The on/off key of a drone's battery pack: a finger presses it from outside, and it works a small switch on the circuit board behind the wall.

The wall is printed nylon, 1.5 mm thick, with a plain round hole of 12 mm. Take the wall's inner face as datum. The switch's top lies on the hole's axis, just over 0.6 mm inside that face, and the board itself 2.5 mm inside. The switch needs only a few tenths of a millimetre of travel. The key is fitted first; the board then slides in along the wall with the switch already on it.

The key must not stand proud of the outer face, or the pack would be switched off when it rubs against its case. It must spring back by itself, keep dust out and stay in place for the life of the pack. It can be fitted from inside.

Two packs per aircraft, so 200 keys a year. Outdoors, 0 to 40 °C.

A key that returns by itself and seals the hole is simplest as one piece of rubber, so I compression mould it in EPDM.

The cap is 10 mm across and ends flush with the outer face. It hangs on a web only 0.4 mm thick and 0.8 mm wide, which gives way for the switch's short travel and pulls the cap back. The web's outer edge fills the 12 mm hole and centres the key.

Behind the wall a flange spreads to 15 mm, 0.4 mm thick. It is bonded to the inner face. The bond holds the key against the finger's push and keeps dust out. The flange is a ring, open in the middle, so the cap has room to move inward. It is as thin as the web because the switch slides in beneath it and leaves just over 0.6 mm: into a flange of 0.8 mm the switch would scrape nearly 0.2 mm deep. At 0.4 mm, 0.2 mm stays free between flange and switch, enough for a glue film of 0.05 mm and a moulding that comes out 0.1 mm too thick.

A 3 mm stem stands 0.6 mm inside the wall, just short of the switch. It puts the push in the middle even when the finger lands off centre.

CAD program (OpenSCAD, mm):

```openscad
// Pack key. A rubber key on a thin web; its stem presses the switch.

$fn = 96;

PACK_WALL = 1.5;
KEY_D = 12;
KEY_CAP = 5;
KEY_STEM = 0.6;
KEY_FLANGE = 0.4;  // the switch slides in beneath it, just over 0.6 inside the wall

r = KEY_D / 2;

rotate_extrude()
    polygon([
        [0, PACK_WALL],
        [KEY_CAP - 0.2, PACK_WALL],
        [KEY_CAP, 0.4],
        [r, 0.4],
        [r, 0],
        [r + 1.5, 0],
        [r + 1.5, -KEY_FLANGE],
        [r - 0.1, -KEY_FLANGE],
        [r - 0.2, 0],
        [1.7, 0],
        [1.5, -KEY_STEM],
        [0, -KEY_STEM]
    ]);
```
